The rod that keeps a shuttle's rear axle centred needs an anchor below the left frame rail, whose underside is 50 mm wide, with corners rounded to about 5 mm. Measured from that underside and the rail's centreline, the rod's pivot lies 176 mm down, and its bracket, 36 mm high and 51 mm wide along the rail, but flat only over the middle 31 mm of its back, needs a vertical face 20 mm inboard. Cornering loads the pivot with 3.1 kN sideways in either direction, the place is open to salt spray, and 100 are required yearly.

Bending at the top governs: 3.1 kN x 176 mm = 546 Nm. A 40 x 40 x 2 mm box tube has a section modulus of about 3,540 mm³, which gives 154 MPa. S355 leaves a factor of 2.3 for the weld and for rough roads.

The tube is 40 mm wide, so its side wall lies exactly where the bracket needs its face, and is flat over 34 mm for the bracket's 31 mm. Its end sits within the 50 mm rail with room for a weld all round; along the rail's sides that is 5 mm, and the weld runs onto the rounded corners.

It is sawn square at both ends to 206 mm. That carries it 30 mm below the pivot and 12 mm below the bracket, so the bracket's lower weld does not run off the end. The foot stays open and lets water out. There are no holes, because both joints are welded.

The part in CadQuery (millimetres):

```python
"""Drop post. Its foot is at z = 0, and the rail's underside at z = 206."""

import cadquery as cq

TYRE_R = 251
CHAIN_T = 3
AXLE_Z = TYRE_R + CHAIN_T
RAIL = (50, 100, 3.2)
BEAM = (40, 40, 2)
FRAME_Z = 250
REAR_RAIL_Z = 480
PIVOT_H = 30
POST_Z = (FRAME_Z - RAIL[1], REAR_RAIL_Z - RAIL[1] / 2)
section = BEAM
length = POST_Z[1] - AXLE_Z + PIVOT_H

w, h, wall = section
bore = (
    cq.Workplane("XY")
    .rect(w - 2 * wall, h - 2 * wall)
    .extrude(length)
    .edges("|Z")
    .fillet(0.5 * wall)
)
piece = (
    cq.Workplane("XY")
    .rect(w, h)
    .extrude(length)
    .edges("|Z")
    .fillet(1.5 * wall)
    .cut(bore)
)

result = piece
```
